A latch pin lies hidden inside a ladder rung. The user needs a handle on the rung's front that moves the pin and shows whether it is home.

- Pin: 8 mm, lying along the rung, axis 20 mm behind the front face. It has a 5 mm cross hole, 17 mm from the rung's end when locked, and moves 7 mm inward.
- Rung front: 26 mm high, with a slot 15 mm long and 6 mm high starting 13 mm from the end.
- Behind it, a fixed slot from 14 to 27 mm, 4.4 mm high, must stop the motion at both ends.
- A loose frame round the pin has a window 6.2 mm long and 3.8 mm high. It must be carried along.
- A 4.1 mm sight hole, 4.5 mm from the end, must be covered when locked and mostly open at 5.4 mm back.
- Spring force: 3 to 5 N.

It goes on last, from the front, with no tool. Yearly need: 700,000.

With 700,000 to fit from outside, a one-piece snap fit is worth its tool. Acetal suits both the snap and the sliding.

The pad is 33 x 14 x 3 mm. Locked, it starts 0.5 mm from the rung's end and hides the sight hole; 5.4 mm back it has left most of it. It covers the rung's slot at both ends of travel, and rides 0.4 mm off the face.

The blade is 6 mm long, so the 13 mm fixed slot gives exactly 7 mm of travel. At 3.6 mm high it clears both slots and keys the loose frame.

Its stem passes through the pin and is split by a 1.8 mm slit. Two prongs, 1.5 mm thick, carry barbs that catch by 0.5 mm a side behind the pin. The stem is 3.2 mm high, and at its edges the barbs must move in by 0.62 mm to pass the round hole. Beyond the slit's round end, 5.9 mm of prong is left to bend. That strains the prongs by about 1.5 x 1.5 x 0.62 / 5.9² = 4.0%, which acetal stands for a snap that is fitted once.

But the slit is too narrow for that. The prongs' tips, 2.5 mm beyond the barbs, would move in by 0.62 x (1 + 1.5 x 2.5 / 5.9) = 1.01 mm, and each has only 0.9 mm. They meet before the barbs are through, and from there both push and strain climb steeply. The slit must be 2.2 mm wide. Its round end then leaves 5.7 mm of prong, 1.3 mm thick: the tips move in by 1.03 mm of the 1.1 mm they have, and the strain is about 1.5 x 1.3 x 0.62 / 5.7² = 3.7%.

The part in CadQuery (millimetres):

```python
"""Slider. Origin in the middle of its back; the blade points to -z."""

import cadquery as cq

FIT, PLAY = 0.1, 0.3  # a side, in seats and in sliding fits
RUNG_W = 40
PIN_D = 8
BLADE_W = 6
BLADE_T = 3.6
STEM_HOLE, STEM_T, STEM_SLIT, STEM_SOLID, STEM_BARB, STEM_NOSE = 5, 3.2, 1.8, 1.5, 0.5, 2.5
SLIDER_L, SLIDER_H, SLIDER_T, SLIDER_GAP = 33, 14, 3, 0.4
SLIDER_CORNER, SLIDER_EDGE, SLIDER_DRAFT = 4, 2, 3


def pad(length, width, height):
    outline = cq.Sketch().rect(length, width).vertices().fillet(SLIDER_CORNER)
    return (
        cq.Workplane("XY")
        .placeSketch(outline)
        .extrude(height, taper=SLIDER_DRAFT)
        .faces(">Z")
        .edges()
        .fillet(SLIDER_EDGE)
    )


def stem():
    """Split and barbed, it snaps through the pin's cross hole; origin at the blade's end, pointing to -z."""
    r, neck = STEM_HOLE / 2 - FIT, PIN_D + PLAY
    length = neck + STEM_NOSE
    slit = (
        cq.Workplane("XZ")
        .center(0, -length)
        .slot2D(2 * (length - STEM_SOLID), STEM_SLIT, 90)
        .extrude(STEM_T, both=True)
    )
    return (
        cq.Workplane("XZ")
        .polyline([(0, 0), (0, -length), (r - STEM_BARB, -length), (STEM_HOLE / 2 + STEM_BARB, -neck), (r, -neck), (r, 0)])
        .close()
        .revolve(360, (0, 0), (0, 1))
        .intersect(cq.Workplane("XY").box(PIN_D, STEM_T, 2 * length))
        .cut(slit)
    )


height = SLIDER_H

blade = RUNG_W / 2 + SLIDER_GAP - PIN_D / 2
result = (
    pad(SLIDER_L, height, SLIDER_T)
    .union(
        cq.Workplane("XY", origin=(0, 0, -blade))
        .box(BLADE_W, BLADE_T, blade, centered=(True, True, False))
    )
    .union(stem().translate((0, 0, -blade)))
)
```
